A row of 10 kV cubicles, each 980 mm deep and 1850 mm high, needs an outer side wall at either end, 300 a year; the same part serves both ends, turned half round. Inside, it holds the edges of floor, shelf, switch deck, mechanism plate and bulkhead; its covers' screws lie 20 mm from its outer face, 1170 and 1830 mm up in front, 150 and 1830 behind, and at the left end it carries a door's four hinges. At the right end the door's four hooks, 5 mm thick and 16 mm high, enter its front 28.5 mm from the outer face, undersides at 94, 369, 644 and 934 mm, rise 22 mm when the door is lifted off, and hold 1.9 kN each in an internal arc; a 22 mm earth cable leaves at mid-depth, 130 mm up, and shackles at the top lift the cubicle.

One wall for both ends means that everything must still fit after half a turn. It is 2 mm sheet steel, laser-cut and folded, with a 40 mm flange at the front and the back. Both flanges have the same three 3.9 mm pilot holes for either cover's screws, and the 40 mm hole for the earth cable and its grommet lies at mid-depth.

The hook slots are in one flange only. At the right end this faces forward; at the left end it faces back, where the rear cover hides the slots. Each is 13 mm wide and 41 mm high: the 16 mm hook and its 22 mm rise need 38. A thicker strip is welded behind them, as the flange alone is thin for 1.9 kN a hook.

Two ears with 26 mm shackle holes rise 70 mm above the top edge, 120 mm from front and back. They are cut from the web, with no weld.

CAD program (OpenSCAD, mm):

```openscad
// HV end side.

$fn = 96;

SHEET = 2;
PIPE_HOLE = 40;
FLANGE = 40;
SIDE_R = 3;
PILOT = 3.9;
EAR_W = 80;
EAR_H = 70;
EAR_IN = 120;
SHACKLE_HOLE = 26;
HV_W = 500;
HV_D = 980;
HV_H = 1850;
HV_SCREWS = [150, 1170, HV_H - FLANGE / 2];
DOOR_RIB_Z = [90, 365, 640, 930];
DOOR_RIB_T = 8;
LIFT_OFF = 22;
HOOK_BAR_X = 221.5;
HOOK_BAR_WAY = 6.5;
DOOR_HOOK_H = 16;
DOOR_HOOK_Z = [for (z = DOOR_RIB_Z) z + DOOR_RIB_T / 2];
EARTH_OUTLET_Z = 130;
eps = 0.01;

// The two ends of a size that lies evenly about its middle.
function about(size, middle = 0) = [middle - size / 2, middle + size / 2];

// A rectangle between two pairs of ends, with rounded corners.
module oblong(us, vs, radius) {
    translate([us[0] + radius, vs[0] + radius])
        offset(r = radius)
            square([us[1] - us[0] - 2 * radius, vs[1] - vs[0] - 2 * radius]);
}

// The section of the folded sheet, open toward +x; SIDE_R is the inside radius.
module folded(depth) {
    intersection() {
        square([FLANGE, depth]);
        difference() {
            oblong([0, 2 * FLANGE], [0, depth], SIDE_R + SHEET);
            oblong([SHEET, 3 * FLANGE], [SHEET, depth - SHEET], SIDE_R);
        }
    }
}

// A hole through the web.
module web_hole(d, y, z) {
    translate([-eps, y, z])
        rotate([0, 90, 0])
            cylinder(d = d, h = SHEET + 2 * eps);
}

// A web on x = 0 with two lifting ears, and a flange toward +x at the front and at the back.
module cabinet_side(depth, height, screws, pilots = [], d = PILOT) {
    difference() {
        union() {
            linear_extrude(height)
                folded(depth);
            for (y = [EAR_IN, depth - EAR_IN])
                rotate([90, 0, 90])
                    linear_extrude(SHEET)
                        oblong(about(EAR_W, y), about(2 * EAR_H, height), 30);
        }
        for (y = [EAR_IN, depth - EAR_IN])
            web_hole(SHACKLE_HOLE, y, height + EAR_H / 2);
        for (z = screws)
            translate([FLANGE / 2, -eps, z])
                rotate([-90, 0, 0])
                    cylinder(d = PILOT, h = depth + 2 * eps);
        for (p = pilots)
            web_hole(d, p[0], p[1]);
    }
}

// High enough for the door to be lifted off its hinges.
module hook_slots(x) {
    for (z = DOOR_HOOK_Z)
        oblong(about(2 * HOOK_BAR_WAY, x), [z - 1, z + DOOR_HOOK_H + LIFT_OFF + 2], 1);
}

difference() {
    cabinet_side(HV_D, HV_H, HV_SCREWS, pilots = [[HV_D / 2, EARTH_OUTLET_Z]], d = PIPE_HOLE);
    translate([0, HV_D + eps, 0])
        rotate([90, 0, 0])
            linear_extrude(SHEET + 2 * eps)
                hook_slots(HV_W / 2 - HOOK_BAR_X - 1);
}
```
